Three small winches sit side by side at the top of a timber post, on its sloping face. The plate behind them joins them to the post. Heights run up the slope from the bevel's lower edge; sideways is from the post's middle.

- The bevel is 50 mm wide and 37 mm long. Two screws enter it at ±15 mm, 18 mm up.
- The winch brackets are 56 mm wide, at -60, 0 and 60 mm, and bear on the plate from 8 to 80 mm up. Each has two screws, ±15 mm from its middle, 54 mm up. They pass through the plate into a printed bar behind it, 224 mm long, 16 mm high and 12 mm thick.
- A 0.6 mm cord leaves each winch 11.5 mm to the minus side of its middle. It passes back through the plate's plane between 81 and 95 mm up, pulling 23 N toward the back, and must touch nothing.
- The machinery should stay in view.
- Four a year, indoors.

The plate is laser-cut from 5 mm clear acrylic, so the post's head and the fixings show through. At 190 × 87 mm it backs all three brackets, with 7 mm to spare at each side. The corners have 3 mm radii.

Its upper edge would cut across the cords, so it has three round-ended notches, 8 mm wide and 8 mm deep, 11.5 mm to the minus side of each winch. They end 79 mm up, 2 mm below the lowest cord.

The cords push the upper part back over the bevel's end: 3 × 23 × 58 = 4,000 N mm with the cords at their highest. Over the full width that is 5.1 MPa. If only the 50 mm above the post carried it, it would be nearer 19 MPa, so the brackets' stiffness is welcome. All eight screw holes are a plain 4 mm, which lets 3.5 mm screws pass without cutting into the acrylic. Two at ±15 mm, 18 mm up, fix the plate to the post; six at ±15, ±45 and ±75 mm, 54 mm up, let it carry the brackets. Without them it could do neither.

The model, in CadQuery:

```python
"""Head plate."""

import cadquery as cq

SHEET = 5
PITCH = 60                  # winches, and the pulleys above them
HEAD_W, HEAD_L = 190, 87
DRUM_D = 23
HEAD_NOTCH = (8, 8)         # lets the cord past the head plate
BRACKET_SCREW = 15          # off a bracket's middle
POST_SCREW_AT, BAR_AT = 18, 54      # up the plate: the screws into the post, and those into the bar
HEAD_HOLE = 4               # clears a 3.5 mm screw

result = (
    cq.Workplane("XY")
    .box(HEAD_W, HEAD_L, SHEET, centered=(True, False, False))
    .edges("|Z")
    .fillet(3)
    .faces(">Z")
    .workplane(origin=(0, 0, 0))
    .pushPoints([(j * PITCH - DRUM_D / 2, HEAD_L) for j in (-1, 0, 1)])
    .slot2D(2 * HEAD_NOTCH[1], HEAD_NOTCH[0], 90)
    .cutThruAll()
    .pushPoints([(i * BRACKET_SCREW, POST_SCREW_AT) for i in (-1, 1)])
    .hole(HEAD_HOLE)
    .pushPoints([(j * PITCH + i * BRACKET_SCREW, BAR_AT) for j in (-1, 0, 1) for i in (-1, 1)])
    .hole(HEAD_HOLE)
)
```
